An encoder sits with its hub fixed on a motor's shaft. Its body must not turn, but has to follow the shaft's small run-out and end play, or its own bearings suffer. Design the link between the encoder's body and the motor housing.

Datum is the shaft's axis, x across and y up. The housing offers two M2.5 threads at x ±20.7, y 0, in round seats 6.35 mm across. The encoder has two M2.5 threads at x 0, y ±14, on pads that stand 0.8 mm proud of its face. Both sets of seats lie in planes square to the shaft, the encoder's 0.3 mm behind the housing's, and the link goes between them.

The encoder's hub, 12 mm across, turns in the middle at up to 7,000 rpm and reaches 1.3 mm forward of the pads. A fixed collar stands 0.8 mm in front of the housing's seats, with notches at y ±14 that leave room for screw heads.

The place is hot, and its air may carry oil mist. 6,000 a year.

The link must be stiff round the shaft and soft along it, which is what a thin flat spring does. It is stamped from 0.3 mm hard 301 strip.

The plate is a rectangular frame of leaves 1 mm wide. Two ears in the middle of its upright sides go to the housing, and two in the middle of the other sides go to the encoder. So every path from encoder to housing runs through leaves that can bend. When the body tries to turn, its ears pull and push along the leaves, which are stiff that way; across their 0.3 mm they bend easily.

A cross with 2.6 mm arms ties the frame's corners together, so the leaves do the bending. Its 14 mm hole clears the hub by 1 mm all round. The ears are 5.4 mm wide and fit the 6.35 mm seats.

CAD program (FreeCAD, mm):

```python
"""Spring plate. Keeps the encoder's body from turning; the leaves bend to let it follow the shaft's run-out and end play."""

from math import sin, sqrt, tan
import FreeCAD as App
import Part
from FreeCAD import Vector

M25_CLEAR = 2.9
PLATE_SCREW_X = 20.7
ENCODER_SCREW_Y = 14
PLATE_T, PLATE_ID, PLATE_HUB_W, EAR_W = 0.3, 14, 19, 5.4
LEAF_W, LEAF_X, ARM_W = 1, 16.5, 2.6
PLATE_SCREWS = [(i * PLATE_SCREW_X, 0) for i in (1, -1)]
ENCODER_SCREWS = [(0, j * ENCODER_SCREW_Y) for j in (1, -1)]


def all_round(quarter):
    """Corners of x, y and radius in the first quadrant, mirrored in both axes."""
    side = [(x, -y, r) for x, y, r in quarter[::-1]] + quarter
    return side + [(-x, -y, r) for x, y, r in side]


def rounded_outline(corners):
    """A face on the xy plane through corners of x, y and radius."""
    points = [Vector(x, y, 0) for x, y, r in corners]
    arcs = []
    for k, (x, y, radius) in enumerate(corners):
        point = points[k]
        back = (points[k - 1] - point).normalize()
        ahead = (points[(k + 1) % len(points)] - point).normalize()
        half = back.getAngle(ahead) / 2
        reach = radius / tan(half)
        middle = point + (back + ahead).normalize() * (radius / sin(half) - radius)
        arcs.append((point + back * reach, middle, point + ahead * reach))
    edges = []
    for k, arc in enumerate(arcs):
        edges.append(Part.Arc(*arc).toShape())
        edges.append(Part.LineSegment(arc[2], arcs[(k + 1) % len(arcs)][0]).toShape())
    return Part.Face(Part.Wire(edges))


def plate_corners():
    """The spring plate's outline: a frame of thin leaves, with two ears for the housing and two for the encoder."""
    e, x, y = EAR_W / 2, LEAF_X + LEAF_W / 2, ENCODER_SCREW_Y + LEAF_W / 2
    return all_round([(PLATE_SCREW_X + e, e, e - 0.1), (x, e, 0.5), (x, y, 1), (e, y, 0.5), (e, ENCODER_SCREW_Y + e, 1.5)])


def plate_windows():
    """The four windows between the leaves and the stiff cross that joins the frame's corners."""
    e, x, y, hub, slope = EAR_W / 2, LEAF_X - LEAF_W / 2, ENCODER_SCREW_Y - LEAF_W / 2, PLATE_HUB_W / 2, ENCODER_SCREW_Y / LEAF_X
    arm = ARM_W / 2 * sqrt(1 + slope**2)
    side = [(x, slope * x - arm, 0.4), (hub, slope * hub - arm, 1)]
    side = side + [(u, -v, r) for u, v, r in side[::-1]]
    top = [((hub - arm) / slope, hub, 1), ((y - arm) / slope, y, 0.4), (e, y, 0.5), (e, ENCODER_SCREW_Y - e, 1.5)]
    top = top + [(-u, v, r) for u, v, r in top[::-1]]
    return [[(way * u, way * v, r) for u, v, r in opening] for opening in (side, top) for way in (1, -1)]


plate = rounded_outline(plate_corners()).extrude(Vector(0, 0, PLATE_T))
for opening in plate_windows():
    plate = plate.cut(rounded_outline(opening).extrude(Vector(0, 0, PLATE_T)))
plate = plate.cut(Part.makeCylinder(PLATE_ID / 2, PLATE_T))
for x, y in PLATE_SCREWS + ENCODER_SCREWS:
    plate = plate.cut(Part.makeCylinder(M25_CLEAR / 2, PLATE_T, Vector(x, y, 0)))

result = plate
Part.show(result)
```
